A bag-packing machine has a welded chassis inside its cabinet. Two level beams carry the deck of the jaw drive, and two more carry a shelf above it.

- One design serves all four places: 2000 a year.
- Each beam closes a gap of 427.6 mm between uprights of 30 mm square tube, flush with their sides. Lengths below count from the front upright.
- An 8 mm plate lies on top. Its 5.5 mm holes are on the centre line at 38.8 and 213.8 mm, and on the deck also at 388.8 mm.
- On the left beams, a 2 mm electric plate lies against the outer side. Its 5.5 mm holes are at 68.8 and 378.8 mm, 15 mm below the top.
- Both plates must come off for repair, with tools from outside only.
- Load: half of the deck's estimated 24 kg and half of the electric plate's 6 kg, 15 × 9.81 = 147 N.
- Dry indoor air.

The beam has to bridge two uprights and hold screws that can only be reached from outside. I saw it from the same 30 × 30 × 2 mm tube as the uprights, so the sides come flush. It is mild steel, welded in and painted with the chassis.

A 2 mm wall gives an M5 thread only 2.5 turns. The five holes are therefore 7 mm, for M5 rivet nuts, which are set from outside.

All four beams have the same holes, three on top and two in the left side. The side holes of the right-hand beams and the last top hole under the shelf stay empty, which costs less than keeping separate versions.

Strength doesn't decide the section. With the whole 147 N in the middle, the moment is 147 × 427.6 / 4 = 15.7 N m. Past the middle hole the section modulus is about 1570 mm³, so the stress is 10 N/mm².

CAD program (CadQuery, mm):

```python
"""Beam. y counts from the cabinet's front: the beam starts at y = 31.2, on the front upright, from which the brief counts.
x and z count from the tube's centre line, and the left side is at -x."""

import cadquery as cq

RIVET_NUT_HOLE = 7
LEAD_IN = 0.5
WALL = 2
SHEET = 1.2
CAB_D = 490
TUBE = 30
UPRIGHT_Y = (SHEET + TUBE / 2, CAB_D - SHEET - TUBE / 2)
BEAM_TOP_Y, BEAM_SIDE_Y = (70, 245, 420), (100, 410)


def rivet_nut_holes(body, plane, origin, places):
    """Holes with a chamfered mouth."""
    return (
        body.copyWorkplane(cq.Workplane(plane, origin=origin))
        .pushPoints(places)
        .cskHole(RIVET_NUT_HOLE, RIVET_NUT_HOLE + 2 * LEAD_IN, 90, depth=TUBE / 2)
    )


def box_tube(start, length, w=TUBE, h=TUBE):
    plane = cq.Workplane("XZ", origin=(0, start, 0))
    bore = plane.rect(w - 2 * WALL, h - 2 * WALL).extrude(-length).edges("|Y").fillet(1)
    return plane.rect(w, h).extrude(-length).edges("|Y").fillet(WALL + 1).cut(bore)


part = box_tube(UPRIGHT_Y[0] + TUBE / 2, UPRIGHT_Y[1] - UPRIGHT_Y[0] - TUBE)
part = rivet_nut_holes(part, "XY", (0, 0, TUBE / 2), [(0, y) for y in BEAM_TOP_Y])
part = rivet_nut_holes(part, "ZY", (-TUBE / 2, 0, 0), [(0, y) for y in BEAM_SIDE_Y])

result = part
```
